Under each end of a guided vehicle a magnetic sensor reads a tape on the floor, and this part holds the sensor in an opening in the vehicle's 4 mm steel floor and shields it from below. From the opening's centre, the opening measures 30 × 174 mm, the sensor is 26 × 170 mm with M4 threads in its underside 70 mm to each side, and the steel floor has M4 threads 97 mm to each side; the sensor's underside is to be level with the floor's, 32 mm above the ground. Two go into every vehicle, 300 a year, and they meet dust and grit.

The sensor looks down at the tape through this part, so steel is out: it would draw the field away. Aluminium 5052 lets it through, and a flat laser-cut plate is enough for a light sensor.

At 2 mm thick it leaves 30 mm to the ground. The plate is 44 × 210 mm. That covers the opening with 7 mm to spare along each side and 18 mm at each end, where the outer screws sit. The corners are rounded to 4 mm.

Four 4.5 mm holes lie in one line: the inner two hold the sensor, the outer two hold the plate to the floor. The sensor is screwed on at the bench, and both go up into the opening together, from below.

The model, in build123d:

```python
"""Sensor plate."""

from build123d import *

CLEARANCE = {2.5: 2.9, 3: 3.4, 4: 4.5, 5: 5.5, 6: 6.6, 8: 9.0, 10: 11.0}
TAPE_PLATE = (44, 210, 2)
TAPE_SCREWS, TAPE_PLATE_SCREWS = [(0, -70), (0, 70)], [(0, -97), (0, 97)]
DOWN = (Align.CENTER, Align.CENTER, Align.MAX)


def holes(spots, d, top, depth, plane=Plane.XY):
    """Sinks round holes into the part being built, from the level top of the plane against its normal."""
    with Locations(*[plane.location * Pos(x, y, top) for x, y in spots]):
        Cylinder(d / 2, depth, align=DOWN, mode=Mode.SUBTRACT)


def circles(spots, d):
    """Cuts round holes out of the sketch being built."""
    with Locations(*spots):
        Circle(d / 2, mode=Mode.SUBTRACT)


def sensor_plate_blank():
    with BuildSketch() as blank:
        RectangleRounded(*TAPE_PLATE[:2], 4)
        circles(TAPE_SCREWS + TAPE_PLATE_SCREWS, CLEARANCE[4])
    return blank.sketch


blank = sensor_plate_blank()
thickness = TAPE_PLATE[2]
threads = ()

with BuildPart() as part:
    extrude(blank, thickness)
    for spots, m in threads:
        holes(spots, m, thickness, thickness)

result = part.part
```
